Small level circuit board at the top of a drone's core; it carries the parts that look upward. Datum: the core's centre line, x to the right, y to the rear.

- Two pin rows join it to an upright board whose face is at y = 3.9: four 0.4 mm square pins each at 1.27 mm, centred at (±5.15, 2.3).
- Optical legs, all 0.5 mm square. Emitter: (±1.27, 0). Receiver: (-6.4, -1.9), (-5.2, -3.2), (-6.4, -4.5). Lamp: (6.8, 0.1), (5.6, -1.2), (6.8, -2.4), (5.6, -3.7).
- A fixed stop passes down through its level, 5.8 mm wide about x = 0, from y = -2.2 forward.
- The core's wall is at x = ±8.8 where y = -5.6, and two fixed ribs come in to x = ±8.6 at y = -3.4.
- A loaded part of the cover lies 1.66 mm above the board's underside and must not touch it.
- 200,000 a year.

A loaded cover sits close above, so the board is 0.8 mm FR4, which leaves 0.86 mm over it. It carries no load of its own.

The outline is 16.2 mm wide and runs from y = -5.6 to 3.8. That covers every leg, stays 0.1 mm off the upright board and leaves 0.5 mm to the ribs at the sides.

The stop comes down where the front middle would be, so a notch 6.8 mm wide reaches back to y = -1.7. It clears the stop by about 0.5 mm and leaves 1.2 mm of board in front of the emitter's holes. The front corners are cut off by 1 mm, which leaves about 1.1 mm to the core's wall.

Holes are 0.7 mm for the pins, whose diagonal is 0.57 mm, and 0.9 mm for the optical legs, whose diagonal is 0.71 mm. Everything is routed and drilled from one side.

The part in OpenSCAD (millimetres):

```openscad
// Top board.

$fn = 96;

WALL = 0.8;
LOOSE = 0.25;  // a side, round soldered parts
CORE_Y = 21.2;
LED_PITCH = 2.54;
LED_HOLE = 0.9;
PIN_PITCH = 1.27;
PIN_HOLE = 0.7;
RECEIVER_AT = [-5.8, -3.2];
LAMP_AT = [6.2, -1.8];
STAGGER = 0.6;
BOARD_T = 0.8;
BOARD_ROUND = 0.6;
TOP_BOARD_W = 16.2;
TOP_BOARD_Y = [-5.6, 3.8];
TOP_BOARD_CUT = 1;
HEADER_X = 5.15;
HEADER_Y = 2.3;
CRADLE_X = 2.5;
CELL_STOP_Y = -2.2;

function pin_row(count, pitch = PIN_PITCH) =
    [for (k = [0 : count - 1]) (k - (count - 1) / 2) * pitch];

// Its front is notched round the cover's stop.
module top_board_outline() {
    x = TOP_BOARD_W / 2;
    notch_w = 2 * CRADLE_X + WALL + 4 * LOOSE;
    difference() {
        polygon([
            [-x + TOP_BOARD_CUT, TOP_BOARD_Y[0]],
            [x - TOP_BOARD_CUT, TOP_BOARD_Y[0]],
            [x, TOP_BOARD_Y[0] + TOP_BOARD_CUT],
            [x, TOP_BOARD_Y[1]],
            [-x, TOP_BOARD_Y[1]],
            [-x, TOP_BOARD_Y[0] + TOP_BOARD_CUT]
        ]);
        translate([-notch_w / 2, CELL_STOP_Y + 2 * LOOSE - CORE_Y])
            offset(r = BOARD_ROUND) offset(delta = -BOARD_ROUND)
                square([notch_w, CORE_Y]);
    }
}

// Holes for a part's feet, its row turned to run along y.
module turned_feet(at, feet) {
    for (foot = feet)
        translate([at[0] + foot[1], at[1] - foot[0]])
            circle(d = LED_HOLE);
}

EMITTER_FEET = [for (x = pin_row(2, LED_PITCH)) [x, 0]];
RECEIVER_FEET = [for (k = [0 : 2]) [pin_row(3)[k], -STAGGER * pow(-1, k)]];
LAMP_FEET = [for (k = [0 : 3]) [pin_row(4)[k], STAGGER * pow(-1, k)]];

linear_extrude(height = BOARD_T)
    difference() {
        top_board_outline();
        for (side = [1, -1], x = pin_row(4))
            translate([side * HEADER_X + x, HEADER_Y])
                circle(d = PIN_HOLE);
        for (foot = EMITTER_FEET)
            translate(foot)
                circle(d = LED_HOLE);
        turned_feet(RECEIVER_AT, RECEIVER_FEET);
        turned_feet(LAMP_AT, LAMP_FEET);
    }
```
